This cover closes a micro servo's gear train and carries its output bearing and mounting ears. Datum: output axis at the lower joint; x toward the motor, z up, mm. Deck lip: slot outline 10.9 wide, arc centres x 0 and 11, 0.7 high. Bearing 8×2.5, underside z 7.7; shaft 4.98. Gears: at x 0, 10.47 diameter to z 1.8, 10.17 to z 6.1; at x 6.3, 10.17 to z 3.7, 3.6 to z 6.2, hub 2.3 to z 8.4, pin 1.21 to z 9.8. Stop lug: ±10°, radius 5.05, z 6.1–7.5, halted 102° each way from −x. Four 1.4 thread-forming screws: x −4.8 and 15.8, y ±4.7, tips z 3.5. Frame opening 24×12.6 centred x 5.5, face z 2.3, 2 mm screws 29.5 apart. Horn above z 12.5. Label 9.2×6.2. Loads: lug 65 N, bearing 84 N, pin 37 N, screws 50 N together. Make 20,000 yearly.

At 20,000 a year one moulding in PA6-GF30 can combine bearing seat, stops, pin socket and ears. Outer walls have 0.6 degrees of draft, except the two end walls below the ears, which are upright and 2.3 high, and the parting line steps up to the ears' undersides.

The opening allows a width of 12.2 mm. Round the 10.47 wheel that leaves a wall just under 0.6, so the recess fits the deck's lip with 0.05 of play and the lip supports the sides.

The bearing seat is 8.1 across, with six crush ribs standing in to 7.9. They grip the ring without needing a precise moulded bore. A lip above it takes an upward pull.

The lug swings in a sector whose flat ends are the stops. It bears on 1.15 mm², so 65 N gives 56 MPa. A 1.25 socket in a capped boss steadies the pin's top.

The ears are 2.6 thick with 2.7 holes. Screw pilots are 1.2, for threads formed in the nylon. The sloping roof has a label recess 0.2 deep.

The part in build123d (millimetres):

```python
"""Gear cover. The brief's datum lies at (-5.5, 0, 16.4) here: x = 0 is the middle of the case, z = 0 the servo's underside."""

import functools
import math
from build123d import *

LENGTH, WIDTH, CORNER = 23.5, 12.2, 0.6
DECK_Z = 16.4
TAB_SPAN, TAB_Z, TAB_TOP, TAB_CORNER = 33.6, 18.7, 21.3, 0.9
TAB_HOLE, TAB_PITCH = 2.7, 29.5  # for 2 mm mounting screws
GABLE_X, EAVE_Z, RIDGE_Z, RIDGE_R, RAMP_ANGLE, RAMP_BLEND, EDGE = -11.5, 24.0, 25.4, 1, 14, 12, 0.3
TURRET_D, TURRET_TOP, TURRET_EDGE, RING_D, RING_DEPTH = 11.8, 27.5, 0.4, 8.5, 0.1
BOSS_D, BOSS_TOP, CAP_D, CAP_TOP, BLEND = 4.7, 26.0, 2.2, 27.7, 0.15
DIMPLE_D, DIMPLE_DEPTH, GATE_D = 1.6, 0.1, 0.9  # the gate breaks off in a dimple of the cap
RECESS_AT, RECESS_SIZE, RECESS_R, RECESS_DEPTH = 13.0, (7.2, 9.7), 0.8, 0.2  # along the ramp from the ridge
DRAFT = 0.6
SLOPE = math.tan(math.radians(DRAFT))
OUTPUT_X, CENTRES = -5.5, 6.3
PIN_X = OUTPUT_X + CENTRES
TRAVEL, OVERTRAVEL = 95, 7  # each way from the centre to the controller's limit, and on from there to a stop
STOP_ANGLE = TRAVEL + OVERTRAVEL  # the lug stops the output before the potentiometer's own ends
FIRST_FACE = 0.7
SECOND_FACE = 0.8
GAP = 0.25
END_PLAY = 0.1
LEAD_IN = 0.15
SHIM_T = 0.2
TRAY_Z = DECK_Z - 0.2  # the floor under the gears
FIRST_Z = TRAY_Z + SHIM_T
SECOND_Z = FIRST_Z + FIRST_FACE + GAP
THIRD_Z = SECOND_Z + SECOND_FACE + GAP + SHIM_T
THIRD_LENGTH = 6.2
BEARING_D = 8
BEARING_W = 2.5
BEARING_Z = 24.1
LUG_ANGLE = 10
CHAMBER_R, CHAMBER_TOP, ROOF, ROOF_R = 5.37, 22.75, 1.2, 0.25
REBATE_R = 5.5  # over the deck's lip, and higher round the second wheel
STOP_ROOM_R, STOP_ROOM_TOP, SEAT_D, RELIEF_D, RELIEF_H, SHAFT_HOLE = 5.25, 24.2, 8.1, 6.8, 0.15, 5.2
RIBS, RIB_R, RIB_LEAD, RIB_PRESS = 6, 0.4, 0.5, 0.1  # crush ribs in the bearing seat, tight on the diameter
PINION_ROOM_R, HUB_ROOM_R, SOCKET_D, SOCKET_TOP = 2.1, 1.45, 1.25, 26.7
LIP_H = 0.7
SCREW_HOLE, PILOT_D, PILOT_ROOF = 1.5, 1.2, 0.8
SCREWS = [(x, y) for x in (-10.3, 10.3) for y in (-4.7, 4.7)]
UP, DOWN = (Align.CENTER, Align.CENTER, Align.MIN), (Align.CENTER, Align.CENTER, Align.MAX)
RAMP = Plane((OUTPUT_X, 0, RIDGE_Z), x_dir=Vector(1, 0, 0).rotate(Axis.Y, RAMP_ANGLE), z_dir=Vector(0, 0, 1).rotate(Axis.Y, RAMP_ANGLE))


def chamber_outline(radius):
    with BuildSketch() as outline:
        SlotCenterToCenter(-2 * OUTPUT_X, 2 * radius)
    return outline.sketch


def sector(radius, angle):
    """A sector that reaches angle each side of -X."""
    with BuildSketch() as outline:
        with BuildLine():
            arc = CenterArc((0, 0), radius, 180 - angle, 2 * angle)
            Polyline(arc @ 1, (0, 0), arc @ 0)
        make_face()
    return outline.sketch


@functools.cache
def gear_cover_skin():
    ramp_foot = OUTPUT_X + (RIDGE_Z - TAB_TOP) / math.tan(math.radians(RAMP_ANGLE))
    far = TAB_SPAN / 2 + 1
    with BuildPart() as skin:
        with BuildSketch(Plane.XY.offset(DECK_Z)):
            RectangleRounded(TAB_SPAN, WIDTH, TAB_CORNER)
        extrude(amount=RIDGE_Z + 1 - DECK_Z, taper=DRAFT)
        with BuildSketch(Plane.XZ) as side:
            eave = (GABLE_X + (EAVE_Z - TAB_TOP) * SLOPE, EAVE_Z)
            Polygon((-far, DECK_Z), (far, DECK_Z), (far, TAB_TOP), (ramp_foot, TAB_TOP), (OUTPUT_X, RIDGE_Z), eave, (GABLE_X, TAB_TOP), (-far, TAB_TOP), align=None)
            for corner, radius in (((ramp_foot, TAB_TOP), RAMP_BLEND), ((OUTPUT_X, RIDGE_Z), RIDGE_R), (eave, TURRET_EDGE)):
                fillet(side.vertices().sort_by_distance(corner)[0], radius)
        extrude(amount=WIDTH, both=True, mode=Mode.INTERSECT)
        upper = [e for e in skin.edges() if e.bounding_box().min.Z > TAB_TOP - 0.01]
        fillet([e for e in upper if e.bounding_box().size.Y < 1 or abs(e.center().X) > TAB_SPAN / 2 - 0.2], EDGE)
        # Under the tabs only the band that stands on the middle case is left
        with BuildSketch(Plane.XY.offset(DECK_Z)):
            Rectangle(2 * far, WIDTH + 2)
            RectangleRounded(LENGTH, WIDTH + 0.04, CORNER, mode=Mode.SUBTRACT)
        extrude(amount=TAB_Z - DECK_Z, mode=Mode.SUBTRACT)
        # Turret over the bearing, boss over the last pinion, cap over the gear pin
        for x, d, top, edge in ((OUTPUT_X, TURRET_D, TURRET_TOP, TURRET_EDGE), (PIN_X, BOSS_D, BOSS_TOP, EDGE), (PIN_X, CAP_D, CAP_TOP, EDGE / 2)):
            lean = (top - TAB_TOP) * SLOPE / 2
            with BuildSketch(Plane.XZ) as tower:
                Polygon((x, TAB_TOP), (x + d / 2 + lean, TAB_TOP), (x + d / 2 - lean, top), (x, top), align=None)
                fillet(tower.vertices().sort_by_distance((x + d, top))[0], edge)
            revolve(axis=Axis((x, 0, 0), (0, 0, 1)))
        upright = [e for e in skin.edges().filter_by(GeomType.BSPLINE) if e.bounding_box().size.Z > 1]
        cap_foot = [e for e in skin.edges().filter_by(GeomType.CIRCLE).filter_by_position(Axis.Z, BOSS_TOP - 0.01, BOSS_TOP + 0.01) if e.radius < CAP_D / 2]
        fillet(upright + cap_foot, BLEND)
        with Locations((PIN_X, 0, CAP_TOP)):
            Cylinder(DIMPLE_D / 2, DIMPLE_DEPTH, align=DOWN, mode=Mode.SUBTRACT)
            Cylinder(GATE_D / 2, DIMPLE_DEPTH, align=DOWN)
        with Locations((OUTPUT_X, 0, TURRET_TOP - RING_DEPTH)):
            Cylinder(RING_D / 2, 1, align=UP, mode=Mode.SUBTRACT)
        with BuildSketch(RAMP.offset(-RECESS_DEPTH)):
            with Locations((RECESS_AT, 0)):
                RectangleRounded(*RECESS_SIZE, RECESS_R)
        extrude(amount=2 * RECESS_DEPTH, taper=-(RAMP_ANGLE + 6), mode=Mode.SUBTRACT)
        fillet(skin.edges(Select.NEW), BLEND)
        with Locations((-TAB_PITCH / 2, 0, TAB_Z), (TAB_PITCH / 2, 0, TAB_Z)):
            Cylinder(TAB_HOLE / 2, TAB_TOP - TAB_Z, align=UP, mode=Mode.SUBTRACT)
        fillet(skin.edges(Select.LAST).group_by(Axis.Z)[-1], BLEND)
    return skin.part


@functools.cache
def gear_cover_room():
    """All that is hollow in the gear cover."""
    bearing_top, hub_top = BEARING_Z + BEARING_W, THIRD_Z + THIRD_LENGTH + END_PLAY
    with BuildPart() as room:
        extrude(Plane.XY.offset(DECK_Z) * chamber_outline(CHAMBER_R), amount=CHAMBER_TOP - DECK_Z, taper=DRAFT)
        split(bisect_by=RAMP.offset(-ROOF), keep=Keep.BOTTOM)
        roof = room.faces().filter_by(lambda f: f.normal_at().Z > 0.9)
        fillet([e for f in roof for e in f.edges() if e.bounding_box().size.X > 0.1], ROOF_R)
        extrude(Plane.XY.offset(DECK_Z) * chamber_outline(REBATE_R), amount=LIP_H + LEAD_IN)
        with Locations((OUTPUT_X, 0, DECK_Z)):
            Cylinder(REBATE_R, THIRD_Z - DECK_Z, align=UP)
        # The lug swings in a sector whose two flat ends are the stops
        extrude(Plane((OUTPUT_X, 0, CHAMBER_TOP - ROOF_R)) * sector(STOP_ROOM_R, STOP_ANGLE + LUG_ANGLE), amount=STOP_ROOM_TOP - CHAMBER_TOP + ROOF_R)
        # Bearing seat, relief for the inner ring, shaft hole
        with BuildSketch(Plane((OUTPUT_X, 0, 0), x_dir=(1, 0, 0), z_dir=(0, -1, 0))):
            Polygon((0, CHAMBER_TOP), (SEAT_D / 2, CHAMBER_TOP), (SEAT_D / 2, bearing_top),
                    (RELIEF_D / 2, bearing_top), (RELIEF_D / 2, bearing_top + RELIEF_H), (SHAFT_HOLE / 2, bearing_top + RELIEF_H),
                    (SHAFT_HOLE / 2, TURRET_TOP - RING_DEPTH), (0, TURRET_TOP - RING_DEPTH), align=None)
        revolve(axis=Axis((OUTPUT_X, 0, 0), (0, 0, 1)))
        with Locations((OUTPUT_X, 0, BEARING_Z + RIB_LEAD)), PolarLocations((BEARING_D - RIB_PRESS) / 2 + RIB_R, RIBS, start_angle=180 / RIBS):
            Cylinder(RIB_R, BEARING_W - RIB_LEAD, align=UP, mode=Mode.SUBTRACT)
            Cone(RIB_R / 2, RIB_R, RIB_LEAD, align=DOWN, mode=Mode.SUBTRACT)
        # Room for the last pinion and its hub, socket for the gear pin
        with BuildSketch(Plane((PIN_X, 0, 0), x_dir=(1, 0, 0), z_dir=(0, -1, 0))):
            Polygon((0, TAB_TOP), (PINION_ROOM_R, TAB_TOP), (PINION_ROOM_R - 0.02, CHAMBER_TOP - 0.35), (HUB_ROOM_R + 0.03, CHAMBER_TOP + 0.25), (HUB_ROOM_R, hub_top),
                    (SOCKET_D / 2 + LEAD_IN, hub_top), (SOCKET_D / 2, hub_top + LEAD_IN), (SOCKET_D / 2, SOCKET_TOP), (0, SOCKET_TOP), align=None)
        revolve(axis=Axis((PIN_X, 0, 0), (0, 0, 1)))
        for x, y in SCREWS:  # the pilot holes core the corners up to the roof
            with Locations((x, y, DECK_Z)):
                Cylinder(PILOT_D / 2, (EAVE_Z if x < 0 else TAB_TOP) - PILOT_ROOF - DECK_Z, align=UP)
                Cone(SCREW_HOLE / 2, PILOT_D / 2, 0.3, align=UP)
    return room.part


with BuildPart() as cover:
    add(gear_cover_skin())
    add(gear_cover_room(), mode=Mode.SUBTRACT)

result = cover.part
```
